An intermediate gear is needed between the last pinion of a small drive and its output gear. The three axes lie in one line, with yours in the middle.

The driver is 15 mm away and has 12 teeth; the output gear is 18 mm away and has 22. Both are acetal, module 0.6, 20° pressure angle, shifted by +0.3. Counting from the support face behind you, both are present from 0.4 to 4.4 mm. The next support face is at 4.8 mm, and a fixed 2 mm hardened pin runs through.

Each mesh carries 21 N in normal running and 45 N when the drive is stalled and its wheel slips. Speed is about 48 rpm, both ways, greased, in room air of any humidity. One per product, 100,000 products a year.

Both centre distances give 38 teeth. Since the two mating gears are acetal, I mould this one in nylon: unlike plastics wear each other less.

Its teeth use the full 4 mm of common width. At a stall they see about 45 ÷ (4 × 0.6 × 0.28) = 67 MPa if one tooth takes it all at its tip, bent one way by the driver and the other way by the output gear. The factor is 0.28, not the 0.38 of a standard tooth, because this gear is shifted in by 0.3 and has deeper roots. Near the tip two teeth share the load; one alone bears it 0.3 mm lower, at 45 ÷ (4 × 0.6 × 0.42) = 45 MPa. Moist nylon yields at about that, which leaves no margin, so the roots are fully rounded, and a stall test with moist gears must confirm them. The roots are also 1.4 modules deep, which lets the mating tips pass when damp air swells the gear.

Both meshes push the gear sideways in the same direction, so the pin carries 90 N. Over a 4.4 mm hub that is 90 ÷ (2 × 4.4) = 10 MPa, and only half as much in running. Pockets on both faces leave a 1.6 mm web behind a 1.5 mm rim.

The part in FreeCAD (millimetres):

```python
"""Idler, drawn on its own axis; the support face behind it lies at Z = 9.1."""

import math
import FreeCAD as App
import Part
from FreeCAD import Vector

DRAFT, RIB_DRAFT = 1, 0.6  # the small radii at the roots of ribs and bosses are left off
LEAD = 0.3  # lead-in chamfers
STAGES = [(0.4, 11, 40, 243), (0.5, 12, 38, 135), (0.5, 12, 48, 70), (0.6, 12, 38, 90), (0.6, 38, 22, 90)]
PRESSURE_ANGLE, SHIFT, BACKLASH = 20, 0.3, 0.06  # small gears are shifted out, large ones in
DEDENDUM = 1.4  # in modules; moulded teeth have a full round root, deep enough for the mating tips when the nylon swells
REAR_PLANE = (9.5, 13.5)
GEAR_ENDS, GEAR_HUB, GEAR_BORE, GEAR_WEB, GEAR_RIM = (9.3, 17.1), 4.2, 2.15, 1.6, 1.5
IDLER_ENDS = (GEAR_ENDS[0], 13.7)


def tan(degrees):
    return math.tan(math.radians(degrees))


def polar(radius, degrees):
    return Vector(radius * math.cos(math.radians(degrees)), radius * math.sin(math.radians(degrees)), 0)


def peg(d, root, tip, draft=RIB_DRAFT):
    """A round boss or hole of diameter d at the level of the tip, wider toward the root."""
    high = abs(tip - root)
    place, way = Vector(0, 0, root), Vector(0, 0, tip - root)
    if draft:
        return Part.makeCone(d / 2 + high * tan(draft), d / 2, high, place, way)
    return Part.makeCylinder(d / 2, high, place, way)


def shift_of(teeth):
    return SHIFT if teeth < 30 else -SHIFT


def tip_radius(module, teeth):
    return module * (teeth / 2 + 1 + shift_of(teeth))


def root_radius(module, teeth):
    return module * (teeth / 2 - DEDENDUM + shift_of(teeth))


def involute(module, teeth):
    """The outline of a moulded spur gear with a tooth on +X; one arc joins each flank to the next."""
    pitch, root, tip = module * teeth / 2, root_radius(module, teeth), tip_radius(module, teeth)
    base = pitch * math.cos(math.radians(PRESSURE_ANGLE))
    thick = module * (math.pi / 2 + 2 * shift_of(teeth) * tan(PRESSURE_ANGLE)) - BACKLASH

    def half_angle(radius):
        rolled = math.acos(min(base / radius, 1))
        return math.degrees(thick / 2 / pitch + tan(PRESSURE_ANGLE) - math.tan(rolled) + rolled) - PRESSURE_ANGLE

    foot = root
    for _ in range(20):  # the round root meets the flank at a tangent
        gap = math.radians(180 / teeth - half_angle(foot))
        slope = gap + math.acos(min(base / foot, 1))
        foot = root / (math.cos(gap) - math.sin(gap) * (1 - math.sin(slope)) / math.cos(slope))
    flank = [(r, half_angle(r)) for r in (foot, foot + 0.45 * (tip - foot), tip)]
    edges = []
    for turn in (360 * k / teeth for k in range(teeth)):
        rising = [polar(r, turn - a) for r, a in flank]
        falling = [polar(r, turn + a) for r, a in reversed(flank)]
        following = polar(foot, turn + 360 / teeth - flank[0][1])
        edges.append(Part.Arc(*rising).toShape())
        edges.append(Part.Arc(rising[-1], polar(tip, turn), falling[0]).toShape())
        edges.append(Part.Arc(*falling).toShape())
        edges.append(Part.Arc(falling[-1], polar(root, turn + 180 / teeth), following).toShape())
    return Part.Face(Part.Wire(edges))


def ring_pocket(inner, outer, mouth, floor):
    return peg(2 * outer, mouth, floor, 2 * DRAFT).cut(peg(2 * inner, floor, mouth, 2 * DRAFT))


def driven_of(stage):
    return STAGES[stage][0], STAGES[stage][2]


wheel = driven_of(3)
low, high = REAR_PLANE
ends = IDLER_ENDS
deep = (high - low - GEAR_WEB) / 2

gear = involute(*wheel).extrude(Vector(0, 0, high - low))
gear.translate(Vector(0, 0, low))
for mouth, floor in ((low, low + deep), (high, high - deep)):
    gear = gear.cut(ring_pocket(GEAR_HUB / 2 + 0.3, root_radius(*wheel) - GEAR_RIM, mouth, floor))
gear = gear.multiFuse([peg(GEAR_HUB - 0.2, (low + high) / 2, end) for end in ends]).removeSplitter()

gear = gear.cut(peg(GEAR_BORE, *ends, draft=0))
gear = gear.cut(peg(GEAR_BORE - LEAD, ends[0], ends[0] + 1.5 * LEAD, 45))

result = gear
Part.show(result)
```
